Four support arms swing out from a vehicle and carry it on jacks, and this is the hub of one arm; 80 are needed a year. A jack pushes up with 25 kN, 740 mm from the upright hinge axis. The hub holds two bronze bushes, one entering from each end, each 76 mm in outside diameter and 60 long with a 100 x 4 flange resting on the end face. The end faces are 250 apart. The arm's two side plates are 250 high and 10 thick, with outer faces 96 apart, and they must join the hub's outside. The bushes are greased from outside, through an M8 nipple. The arm is turned by hand, in a dusty hall.

The jack's moment is 25 x 0.74 = 18.5 kN m. The bushes' centres are 250 - 60 = 190 mm apart, so each presses on its seat with 97 kN, or 21 MPa over 76 x 60 mm. The wall must spread that into the side plates without going oval.

I use thick S355 tube, 102 mm outside, which leaves a 13 mm wall. It welds well, it is slightly wider than the plates' 96 mm, so both run onto its round side, and its ends fully support the 100 mm flanges.

The bore is a plain 76 mm from end to end. Welding will pull it, so it is only rough bored first. One piloted reamer then cuts both seats in line in the finished arm, and a narrower middle would block it. The 130 mm between the bushes holds grease, fed by the M8 hole at half height.

CAD program (build123d, mm):

```python
"""Arm sleeve."""

from build123d import *

ARM_H = 250
SLEEVE_D = 102
BUSH_D = 76


def section(profile):
    """Half the section of a round piece from (diameter, height) corners."""
    return Face(Wire.make_polygon([(d / 2, 0, z) for d, z in profile]))


SLEEVE_PROFILE = [(BUSH_D + 1, 0), (SLEEVE_D, 0), (SLEEVE_D, ARM_H), (BUSH_D + 1, ARM_H), (BUSH_D, ARM_H - 0.5), (BUSH_D, 0.5)]

with BuildPart() as sleeve:
    revolve(section(SLEEVE_PROFILE))
    with Locations(Plane.YZ.offset(SLEEVE_D / 2)):
        with Locations((0, ARM_H / 2)):
            Hole(4, SLEEVE_D / 2)

result = sleeve.part
```
